- Job: keep a cable loom off the fast inner shaft of a robot's hollow base joint, and anchor the loom where it leaves at the top.
- Datum: the seat on the turning output disc, z = 0, centred on the joint's axis.
- Disc: 8 mm thick below the seat, bore 32.3 mm, two M4 threads at (0, ±23.5). Screw heads round the seat leave a 63 mm circle free.
- Shaft and pulley below: bore 36 mm, down to z = −90.5, turning at up to 2,500 rpm.
- Loom: braided, 15 mm thick, on the axis. It is tied at z = 14 and again 242 mm lower, and twists 165° each way.
- Free height above the seat: 30 mm.
- Indoors, near greased gearing.
- 300 a year.

The shaft spins a hundred times faster than the disc, so the loom needs a wall that turns with the disc. The tube is 32 mm outside, which leaves 2 mm all round in the 36 mm bore, and 28 mm inside, so a 15 mm loom on the axis has 6.5 mm each side. It runs 106 mm down, 15.5 mm past the pulley, so the loom cannot touch a moving edge. Both mouths are rounded because the twisting braid may lean on them.

A 56 mm flange takes the two M4 screws and stays inside the ring of screw heads. From it a sloping arm reaches in over the bore to a tongue beside the loom, with a barb that keeps the cable tie on at z = 14. An arm overhanging a long thin tube would need a complicated mould. Sintered PA12 makes it in one piece without a tool. It comes out grainy, which would wear the braid, so it is tumbled until both mouths are smooth; then it slides easily.

The model, in CadQuery:

```python
"""Cable tube. Lines the hollow shaft of the base joint and turns with the output disc; the loom is tied to its tongue."""

import cadquery as cq

CLEAR = {4: 4.5}
LINER_D, LINER_WALL, LINER_L, LINER_FLANGE_D, LINER_FLANGE_T, LINER_TIE = 32, 2, 106, 56, 3, 14
BASE_BUNDLE = 15

LINER_SPOTS = [(0, (LINER_FLANGE_D - 9) / 2), (0, -(LINER_FLANGE_D - 9) / 2)]


def tie_tongue(r, root, tip):
    """Lies on the -x side of a bundle that runs along z; a barb keeps the tie on."""
    barb = 2.5
    return (
        cq.Workplane("XZ")
        .polyline([
            (-r, root), (-r - 4, root), (-r - 4, tip - barb), (-r - 5.5, tip - barb),
            (-r - 5.5, tip), (-r - 1, tip), (-r, tip - barb),
        ])
        .close()
        .extrude(6, both=True)
    )


r, way, lip, root = LINER_D / 2, LINER_D / 2 - LINER_WALL, LINER_WALL / 2 - 0.1, LINER_TIE - 7

liner = (
    cq.Workplane("XZ")
    .polyline([
        (way, -LINER_L), (r, -LINER_L), (r, 0), (LINER_FLANGE_D / 2, 0),
        (LINER_FLANGE_D / 2, LINER_FLANGE_T), (way, LINER_FLANGE_T),
    ])
    .close()
    .revolve(360, (0, 0, 0), (0, 1, 0))
)
liner = liner.faces("<Z").edges("%CIRCLE").fillet(lip)
liner = liner.faces(">Z").edges(cq.selectors.RadiusNthSelector(0)).fillet(2)
liner = (
    liner.faces(">Z")
    .workplane(origin=(0, 0, LINER_FLANGE_T))
    .pushPoints(LINER_SPOTS)
    .hole(CLEAR[4])
)

arm = (
    cq.Workplane("XZ")
    .polyline([
        (-r - 8, 1), (1 - r, 1), (-BASE_BUNDLE / 2, root),
        (-BASE_BUNDLE / 2, root + 4), (-r, root + 4),
    ])
    .close()
    .extrude(6, both=True)
)

result = liner.union(arm).union(tie_tongue(BASE_BUNDLE / 2, root, LINER_TIE + 6))
```
